When the contacts of a vacuum interrupter part, the arc throws off metal vapour, which would coat the ceramic tube and make it conduct. A shield round the contacts has to catch it. Depths are measured down from a ledge in the tube.

- The ceramic's bore is 88 mm, and the ledge narrows it to 82. The shield is brazed to the ledge and touches nothing else, so it floats electrically.
- Contacts: 54 mm in diameter. Open, the gap between them lies from 33 to 43 mm down.
- Below them, on the moving side, is a cup of 56 mm diameter with a 5 mm rounded edge; its top is 77 mm down when open.
- The shield must be further from the parts of either side than the 10 mm contact gap.
- 75 kV impulse across the open gap; high vacuum.
- 3,600 a year.

The shield must lie well outside the contacts and still clear the ceramic. A tube of 78 mm outside and 1 mm wall stands 11 mm from the contacts, more than their own 10 mm gap, and 5 mm from the bore. It reaches 70 mm down, or 27 mm past the open gap.

At the top a rim of 87.4 mm rests on the ledge. That one joint holds the shield, so it needs no connection to either contact.

The lower end faces the moving cup, and a cut edge of 1 mm sheet would concentrate the field there. I turn it inward in a half circle of 3 mm radius. From this round rim to the cup's edge there are nearly 12 mm.

Stainless 304 can be drawn this deep with an anneal, and stands the brazing heat. The blank is drawn three times; the last draw turns the floor back in, and it is then pierced out. Electropolishing removes burrs, and nickel lets the braze wet the rim.

The part in CadQuery (millimetres):

```python
"""Vapour shield. It floats, further than the contact gap from both sides of the open interrupter. Its lower edge is turned in, and shows the moving cup a round rim.

Heights (z) are measured up from the interrupter's lower end; the ledge is at z = 134."""

import cadquery as cq

LEDGE_Z = 134
VAPOUR_R, VAPOUR_Z, VAPOUR_BEAD_R, VAPOUR_RIM_R, SHIELD_T = 39, 64, 3, 43.7, 1

centre = (VAPOUR_R - VAPOUR_BEAD_R, VAPOUR_Z + VAPOUR_BEAD_R)
radius = 2 * SHIELD_T  # inside radius of the bend under the rim
bend = (VAPOUR_R + radius, LEDGE_Z - radius)

result = (
    cq.Workplane("XZ")
    # outer side, from the rim down and around the bead
    .moveTo(VAPOUR_RIM_R, LEDGE_Z)
    .lineTo(bend[0], LEDGE_Z)
    .tangentArcPoint((VAPOUR_R, bend[1]), relative=False)
    .lineTo(VAPOUR_R, centre[1])
    .threePointArc((centre[0], VAPOUR_Z), (centre[0] - VAPOUR_BEAD_R, centre[1]))
    # inner side, back up to the rim
    .lineTo(centre[0] - VAPOUR_BEAD_R + SHIELD_T, centre[1])
    .threePointArc((centre[0], VAPOUR_Z + SHIELD_T), (VAPOUR_R - SHIELD_T, centre[1]))
    .lineTo(VAPOUR_R - SHIELD_T, bend[1])
    .tangentArcPoint((bend[0], LEDGE_Z + SHIELD_T), relative=False)
    .lineTo(VAPOUR_RIM_R, LEDGE_Z + SHIELD_T)
    .close()
    .revolve(360, (0, 0, 0), (0, 1, 0))
)
```
